- Keeps two battery leads and a radio receiver in place under the top plate of a quadcopter.
- Datum: craft centreline, y aft, heights below the top plate's underside.
- It hangs on two 5 mm posts at x = ±12.5, y = 28.5. Each has a plain neck down to 6 mm, where a flange begins.
- Two 4 mm leads rise from the boards between the posts and run aft side by side, to y = 68 at least.
- The receiver, 13 x 22 x 4 mm, must stay 5 mm or more above a hot transmitter whose shield can has its top at 19 mm, and its sockets theirs at 18.5 mm.
- A battery strap crosses directly under the plate behind the posts and needs 2.5 mm.
- One 2.5 mm cable tie should hold leads and receiver.
- Light loads, vibration, -10 to 40 °C. 20,000 a year.

Leads, receiver and strap all want the same space, so I stack them: strap on top, leads in an open tray, receiver beneath. TPU suits this because it damps vibration and grips the posts by stretching. Its 4.7 mm holes fit the 5 mm necks, and the 6 mm high sleeves fill the space between flange and plate.

Behind the posts the rim drops to 2.5 mm below the plate, which frees the strap. The floor is 1.5 mm thick with its underside at 9.5 mm. A 4 mm receiver there ends at 13.5 mm, 5.5 mm above the transmitter's shield can and 5 mm above its sockets, which is just enough.

The tray ends at y = 68. An opening between the posts lets the leads climb into it. Two slots at y = 60, just outside the receiver's width, pass one tie round everything.

The sides flare by 38° and the outer walls have 1° of draft, so the mould parts along the stepped underside without slides.

CAD program (CadQuery, mm):

```python
"""Lead guide. An open tray: the battery leads are tied down in it, and the receiver under it, clear of the video transmitter.
Here z runs upward, and the top plate's underside is at z = 33 (TOP_Z); +x is the craft's left."""

import math
import cadquery as cq

SKID_H = 4.5
GUARD_FLOOR = 1.5
DRAFT = 1
SOFT_PRESS = 0.3
LONG_POST = 27
POST_D = 5
ARM_Z = SKID_H + GUARD_FLOOR
TOP_Z = ARM_Z + LONG_POST
POST_X = 12.5
MID_POST_Y = 28.5
TIE_W = 2.5
TIE_T = 1
LEAD_TIE_Y = 60
RX_SIZE = (13, 22, 4)
SLEEVE_D, SLEEVE_H, SLEEVE_BORE, GUIDE_X, GUIDE_WALL = 9.4, 6, POST_D - SOFT_PRESS, 11, 1.5
TRAY_Z, TRAY_X, TRAY_FROM, TRAY_END, TRAY_FLARE, STRAP_GAP = 23.5, 6, 50, 68, 38, 2.5  # the rear battery strap passes between the lead guide and the top plate


def rounded(corners, z):
    """A wire at z from corners (x, y) or (x, y, radius)."""
    points, edges, ends = [cq.Vector(c[0], c[1], z) for c in corners], [], []
    for k, (corner, p) in enumerate(zip(corners, points)):
        a, b = (points[k - 1] - p).normalized(), (points[(k + 1) % len(points)] - p).normalized()
        half, r = a.getAngle(b) / 2, corner[2] if len(corner) > 2 else 0
        if r:
            ends.append((p + a * (r / math.tan(half)), p + (a + b).normalized() * (r / math.sin(half) - r), p + b * (r / math.tan(half))))
        else:
            ends.append((p,))
    for k, here in enumerate(ends):
        if len(here) == 3:
            edges.append(cq.Edge.makeThreePointArc(*here))
        following = ends[(k + 1) % len(ends)][0]
        if (following - here[-1]).Length > 1e-6:
            edges.append(cq.Edge.makeLine(here[-1], following))
    return cq.Wire.assembleEdges(edges)


def both_sides(half):
    """The corners of an outline that is symmetric about x = 0, from those of its left half."""
    return [*half, *((-c[0], *c[1:]) for c in reversed(half) if c[0])]


def pair(x, y):
    return [(-x, y), (x, y)]


def grown(corners, by):
    """The corners of an anticlockwise outline, moved outward."""
    points, moved = [cq.Vector(c[0], c[1], 0) for c in corners], []
    for k, (corner, p) in enumerate(zip(corners, points)):
        a, b = (p - points[k - 1]).normalized(), (points[(k + 1) % len(points)] - p).normalized()
        q = p + cq.Vector(a.y + b.y, -a.x - b.x, 0) * (by / (1 + a.dot(b)))
        moved.append((q.x, q.y, corner[2] + math.copysign(1, a.cross(b).z) * by if len(corner) > 2 else 0))
    return moved


def drafted(corners, z, height, draft=DRAFT):
    """A loft between the outline at z and the narrower one that the draft leaves above or below it."""
    narrower = grown(corners, -abs(height) * math.tan(math.radians(draft)))
    return cq.Workplane(obj=cq.Solid.makeLoft([rounded(corners, z), rounded(narrower, z + height)], True))


FLARE = math.tan(math.radians(TRAY_FLARE))
TROUGH_Z, TROUGH_X = TRAY_Z + GUIDE_WALL, TRAY_X - GUIDE_WALL * (math.hypot(1, FLARE) - FLARE)


def trough_section(x, z, top):
    return both_sides([(x, z), (x + (top - z) * FLARE, top)])


def side_profile(points):
    """A (y, z) outline, extruded across the whole guide."""
    return cq.Workplane("YZ").polyline(points).close().extrude(40, both=True)


def guide_underside():
    """All that lies under the lead guide: it falls from the sleeves to the tray, whose sides flare."""
    sleeve, rim, behind = TOP_Z - SLEEVE_H, TOP_Z - STRAP_GAP - 0.6, MID_POST_Y + SLEEVE_D / 2 + 1
    tray = cq.Workplane("XZ").polyline(trough_section(TRAY_X, TRAY_Z, TOP_Z)).close().extrude(100, both=True)
    return (
        side_profile([(behind, 0), (100, 0), (100, rim), (behind + 2, rim), (behind, sleeve)])
        .cut(tray)
        .union(side_profile([(0, 0), (100, 0), (100, TRAY_Z), (TRAY_FROM, TRAY_Z), (TRAY_FROM - 5, sleeve), (0, sleeve)]))
    )


x, front, rear, under = POST_X + SLEEVE_D / 2, MID_POST_Y - SLEEVE_D / 2, MID_POST_Y + SLEEVE_D / 2, guide_underside()
opening = both_sides([(8.4, 15), (8.4, rear + 1), (TROUGH_X + 2.4, rear + 3), (TROUGH_X + 2.4, TRAY_FROM - 5), (TROUGH_X, TRAY_FROM)])
outline = both_sides([(x, front, 4.6), (x, rear, 4.6), (GUIDE_X + 0.3, rear, 1.2), (GUIDE_X + 0.3, TRAY_END, 1)])

strap = side_profile([(rear + 0.5, TOP_Z), (rear + 1, TOP_Z - STRAP_GAP), (100, TOP_Z - STRAP_GAP), (100, TOP_Z)])
trough = (
    cq.Workplane("XZ", origin=(0, rear + 3, 0))
    .polyline(trough_section(TROUGH_X, TROUGH_Z, TOP_Z))
    .close()
    .extrude(-TRAY_END)
)
tie_slots = (
    cq.Workplane("XY", origin=(0, 0, TRAY_Z))
    .pushPoints(pair(RX_SIZE[0] / 2 + TIE_T * 0.7, LEAD_TIE_Y))
    .rect(TIE_T * 1.4, TIE_W + 0.3)  # for the tie
    .extrude(SLEEVE_H)
)
bores = cq.Workplane("XY").pushPoints(pair(POST_X, MID_POST_Y)).circle(SLEEVE_BORE / 2).extrude(TOP_Z + 1)

guide = (
    drafted(outline, TRAY_Z, TOP_Z - TRAY_Z)
    .cut(under)
    .cut(strap)
    .cut(trough)
    .cut(drafted(opening, TOP_Z, TRAY_Z - TOP_Z))
    .cut(tie_slots)
    .cut(bores)
)

result = guide
```
